A wheel in the reduction of a small servo takes its drive from a nylon pinion with 10 teeth of module 0.4, 25 degrees, shifted +0.35, on centres of 6.6 mm, and reduces the speed 2.3 times. It is fixed on the plain hub of a brass pinion, 3.02 mm across and 1.7 mm long above a flat shoulder, and passes on up to 93 mN m. Above the hub, a housing boss comes down to 1.75 mm over the shoulder; it is 2.7 mm across at its tip and widens upward at 45 degrees to 4 mm. A turning shaft stands 5.0 mm from the wheel's axis at its nearest surface. The mesh is greased, and 30,000 wheels are needed each year.

Twenty-three teeth of module 0.4 follow from the ratio. With a shift of -0.35 and slightly trimmed tips the wheel reaches 4.84 mm from its axis, which passes the neighbouring shaft with a little over 0.1 mm.

The torque has to go through a press fit on a 3 mm hub. Brass keeps its grip there, while nylon would creep and slip. I turn the blank from C360 bar, ream the bore to 3.00 mm for 0.02 mm of interference, and hob the teeth.

The face is 2.2 mm wide, for 93/4.6 = 20 N on a tooth. That is wider than the hub is long, so the top 0.5 mm of the bore opens in a 90 degree countersink to 4 mm. The housing boss reaches down into that cone without touching, and the teeth keep their full width.

The part in CadQuery (millimetres):

```python
"""Fourth wheel."""

import math
import cadquery as cq

BACKLASH = 0.03
WHEEL_4 = dict(module=0.4, count=23, shift=-0.35, trim=0.05, backlash=BACKLASH, angle=25)
FACE_4 = 2.2
HUB_4_D = 3
HUB_4_L = 1.7
WHEEL_4_SINK_D = HUB_4_D + 2 * (FACE_4 - HUB_4_L)  # the housing boss reaches into it without touching


def polar(radius, degrees):
    return radius * math.cos(math.radians(degrees)), radius * math.sin(math.radians(degrees))


def tip_radius(module, count, shift, trim):
    return module * (count / 2 + 1 + shift - trim)


def root_radius(module, count, shift):
    return module * (count / 2 - 1.25 + shift)


def gear_outline(module, count, shift, trim, backlash, angle):
    """Involute teeth with full round roots, the first on +x."""
    pressure = math.radians(angle)
    pitch_r, step = module * count / 2, 360 / count
    base_r = pitch_r * math.cos(pressure)
    tip_r, root_r = tip_radius(module, count, shift, trim), root_radius(module, count, shift)
    thickness = module * (math.pi / 2 + 2 * shift * math.tan(pressure)) - backlash / 2

    def half_angle(radius):
        roll = math.acos(min(base_r / radius, 1))
        return math.degrees(thickness / (2 * pitch_r) + math.tan(pressure) - pressure - math.tan(roll) + roll)

    def to_flank(radius):
        """From the middle of a gap at this radius: the distance to the flank, and the radius at which it is nearest. Inside the base circle the flank is radial."""
        gap = math.radians(step / 2 - half_angle(base_r))
        if radius * math.cos(gap) < base_r:
            return radius * math.sin(gap), radius * math.cos(gap)
        distance = base_r * math.radians(step / 2 - half_angle(radius))
        return distance, math.hypot(base_r, math.sqrt(radius**2 - base_r**2) - distance)

    # The root is one arc that touches the root circle and runs into both flanks without a corner
    round_r = 0
    for _ in range(20):
        round_r, foot_r = to_flank(root_r + round_r)
    radii = [foot_r + (tip_r - foot_r) * (k / 6) ** 1.5 for k in range(7)]
    outline = cq.Workplane("XY").moveTo(*polar(foot_r, -half_angle(foot_r)))
    for k in range(count):
        middle = k * step
        outline = (
            outline
            .spline([polar(r, middle - half_angle(r)) for r in radii[1:]], includeCurrent=True)
            .threePointArc(polar(tip_r, middle), polar(tip_r, middle + half_angle(tip_r)))
            .spline([polar(r, middle + half_angle(r)) for r in reversed(radii[:-1])], includeCurrent=True)
            .threePointArc(polar(root_r, middle + step / 2), polar(foot_r, middle + step - half_angle(foot_r)))
        )
    return outline.close()


result = (
    gear_outline(**WHEEL_4)
    .extrude(FACE_4)
    .faces(">Z")
    .workplane(origin=(0, 0, FACE_4))
    .cskHole(HUB_4_D, WHEEL_4_SINK_D, 90)
)
```
